The piston runs in a honed 16 mm bore and is driven both ways by air at up to 10 bar, with 201 N out and 151 N back, and stops against a 12 mm rubber pad behind it with blows of about 470 N. At the outward stop the moving load tugs forward on the rod; assume 400 N. From its front face, which rests on a 7.8 mm spacer sleeve, a steel rod spigot 5.98 mm across passes through it, and an air drilling in the bore wall starts 11.3 mm back that no seal may cross. It carries two 12 × 16 × 2.4 mm U-cups and a split guide ring of 14 × 15.8 × 2 mm, must not leak along the spigot or ever come loose, and may be up to 12.3 mm long, which presses it 0.4 mm into the pad at the inward stop; the yearly need is 40,000.

I turn it from 6061-T6 bar, outside, grooves and reamed bore in one chucking. The body is 15.6 mm across and 12.3 mm long.

The U-cups sit back to back in grooves 2.8 mm wide with a 12 mm root, one facing each air chamber. The rear groove ends at 11.0 mm, ahead of the air drilling. Between them, a 2.2 mm groove with a 14 mm root holds the guide ring, which stands 0.1 mm proud of the metal all round.

The rear of the 6 mm bore opens to 7.2 mm over the last 1 mm. The spigot's end is riveted into this countersink, flush with the face that meets the pad. The assumed 400 N tug at the outward stop shears about π × 6 × 1 = 18.8 mm², or 21 MPa. Riveting cannot unscrew as a nut could, and anaerobic sealant closes the leak path along the spigot.

The model, in FreeCAD:

```python
"""Piston. Z runs from the front face, which rests on the spacer sleeve, to the rear."""

import FreeCAD as App
import Part
from FreeCAD import Vector

BORE_D = 16  # honed, then closed 0.025 by hard anodising
LEAD_IN = 0.3  # chamfer on both outer edges and the bore's front edge
SPIGOT_D = 6
RIVET_L = 1  # spigot's end, spread into the piston's countersink
RIVET_D = 7.2
PISTON_D = 15.6
PISTON_L = 12.3
CUP_ROOT_D = 12  # grooves for two 12 x 16 U-cups
CUP_GROOVE_W = 2.8
CUP_GROOVE_Z = (1.2, 8.2)
WEAR_ROOT_D = 14
WEAR_GROOVE_W = 2.2
WEAR_GROOVE_Z = 5


def band(inner_d, outer_d, z, width):
    """A plain ring or groove that starts at z."""
    base = Vector(0, 0, z)
    return Part.makeCylinder(outer_d / 2, width, base).cut(Part.makeCylinder(inner_d / 2, width, base))


def rims(part, *circles):
    """The part's circular edges about Z at the given (diameter, z)."""
    return [e for e in part.Edges if isinstance(e.Curve, Part.Circle)
            and any(abs(2 * e.Curve.Radius - d) < 1e-4 and abs(e.Curve.Center.z - z) < 1e-4 for d, z in circles)]


piston = band(SPIGOT_D, PISTON_D, 0, PISTON_L)
piston = piston.makeChamfer(LEAD_IN, rims(piston, (PISTON_D, 0), (PISTON_D, PISTON_L), (SPIGOT_D, 0)))
for z in CUP_GROOVE_Z:
    piston = piston.cut(band(CUP_ROOT_D, BORE_D, z, CUP_GROOVE_W))
piston = piston.cut(band(WEAR_ROOT_D, BORE_D, WEAR_GROOVE_Z, WEAR_GROOVE_W))
piston = piston.cut(Part.makeCone(SPIGOT_D / 2, RIVET_D / 2, RIVET_L, Vector(0, 0, PISTON_L - RIVET_L)))

result = piston
Part.show(result)
```
